This tube lines the upper leg of a bent PVC hose fitting, which is moulded round it and bonds to it. It forms that leg's bore and holds the hose. Measure depth from the mouth along the leg. The hose's cuff is 45 mm in diameter to a depth of 9 mm, then 43.6 mm to its end at 22 mm, and carries a 40 x 2 mm O-ring at 17 mm. A spring ring in the cuff has two opposite barbs, 13 mm wide, whose upper faces lie at 3.5 mm. They are 3.4 mm high, reach out to 48.1 mm across, and must catch here and be within reach of the fingers. The legs' axes meet at 73 mm and bend by 32°. The fitting is about 53 mm across at the mouth. Water at 0.3 bar pushes the cuff out with 45 N. We make 150,000 a year.

Bonding to a PVC fitting settles the material: PVC again. As a separate straight tube, its bore can be moulded with the steps that a cuff and an O-ring need.

The bore follows the cuff with 0.1 mm to spare on the radius: wide at the mouth, then about 43.8 mm where the O-ring seals. A ledge 22.2 mm deep stops the cuff. Below it the bore widens again, so the two cores part at the ledge and both draw out freely.

Two windows, 13.8 x 3.6 mm, begin at 3.5 mm and go right through, so the barbs snap in and can be pressed back from outside.

Windows alone would keep the barbs from the fingers: they end 2.5 mm below the rim's surface and must go in another 1.4 mm, too deep for a fingertip in a slot 3.6 mm high. So a slot 5.6 mm wide runs from each window to the mouth, to let in a stud on the barb. We ask the spring ring's designer for these studs: 5 mm wide, at the middle of each barb and no higher than it, the two reaching out to 57 mm across. They stand 1.9 mm out of the rim, and still 0.5 mm when the barbs let go. Without them it takes a thin tool.

Beside the slots the barbs bear on about 21 mm² at 45 N, or 2.2 MPa. The rim's ends over each window, 4.1 mm long, bend with about 4 MPa, which is little for PVC.

The windows lie in a rim 8.5 mm high and 53.2 mm across, which stays visible and gives the fitting's mould a clean edge to close on. Below it the tube is 49 mm across, and its far end is mitred at half the bend to meet the other leg.

The part in CadQuery (millimetres):

```python
"""Elbow liner, with z along the leg: the foot of its rim is at z = 0 and the mouth at z = 8.5."""

import math
import cadquery as cq

BORE_DRAFT = 0.6
ELBOW_BEND = 32
ELBOW_LEG = 73
ELBOW_RIM = 8.5
ELBOW_RADII = [29.3, 29.8, 30.2, 30.1, 29.4, 28.4, 27.7, 27.3, 27.1, 26.8, 26.6]  # from the foot up
HOSE_D = 45
CUFF = 22
CUFF_STEP = 9
CUFF_NOSE = 43.6
LINER_RADIUS = 24.5
RING_AT = 3.5
RING_HEIGHT = 3.4
RING_BARB_WIDTH = 13
RING_STUD_WIDTH = 5  # of the stud by which a finger presses each barb in


def tan(degrees):
    return math.tan(math.radians(degrees))


def turned(profile):
    """A solid of (radius, z) corners, revolved about z."""
    return cq.Workplane("XZ").polyline(profile).close().revolve(360, (0, 0), (0, 1))


def below_mitre():
    """All that lies below the plane in which the bores of the two legs meet."""
    return (
        cq.Workplane("XY")
        .box(200, 200, 150, centered=(True, True, False))
        .translate((0, 0, -150))
        .rotate((0, 0, 0), (1, 0, 0), ELBOW_BEND / 2)
        .translate((0, 0, ELBOW_RIM - ELBOW_LEG))
    )


def liner_outside():
    """The liner's rim, and its outside below the rim, up to the mitre."""
    outer, length = ELBOW_RADII[-1], ELBOW_LEG + 5
    return (
        turned([
            (0, -length), (LINER_RADIUS - length * tan(BORE_DRAFT), -length), (LINER_RADIUS, 0),
            (outer, 0), (outer - 0.15, ELBOW_RIM), (0, ELBOW_RIM),
        ])
        .faces(">Z").edges().fillet(0.8)
        .cut(below_mitre())
    )


def openings(half, z0, z1):
    """One on the outside of the bend, and one opposite; they widen outward by the draft."""
    start, end = HOSE_D / 2 - 3, 50
    grow = (end - start) * tan(BORE_DRAFT)
    return (
        cq.Workplane("XZ", origin=(0, -start, (z0 + z1) / 2))
        .rect(2 * half, z1 - z0)
        .workplane(offset=end - start)
        .rect(2 * (half + grow), z1 - z0 + 2 * grow)
        .loft(ruled=True)
        .mirror("XZ", union=True)
    )


def liner_windows():
    """One on the outside of the bend, and one opposite."""
    top = ELBOW_RIM - RING_AT
    return openings(RING_BARB_WIDTH / 2 + 0.4, top - RING_HEIGHT - 0.2, top)


def stud_slots():
    """One from each window to the mouth, to let the barb's stud in."""
    top = ELBOW_RIM - RING_AT
    return openings(RING_STUD_WIDTH / 2 + 0.3, top - 1, ELBOW_RIM + 1)


r, seat, ledge, step = HOSE_D / 2 + 0.1, CUFF_NOSE / 2 + 0.1, ELBOW_RIM - CUFF - 0.2, ELBOW_RIM - CUFF_STEP - 1
bore = turned([
    (0, -ELBOW_LEG - 6), (r - 0.1, -ELBOW_LEG - 6), (r - 0.75, ledge - 3), (seat - 1.1, ledge - 1.5), (seat - 1.1, ledge), (seat - 0.03, ledge), (seat + 0.07, step - 2.5), (r, step),
    (r + 0.12, ELBOW_RIM - 1.4), (r + 1.5, ELBOW_RIM + 0.5), (0, ELBOW_RIM + 0.5),
])

result = liner_outside().cut(bore).cut(liner_windows()).cut(stud_slots())
```
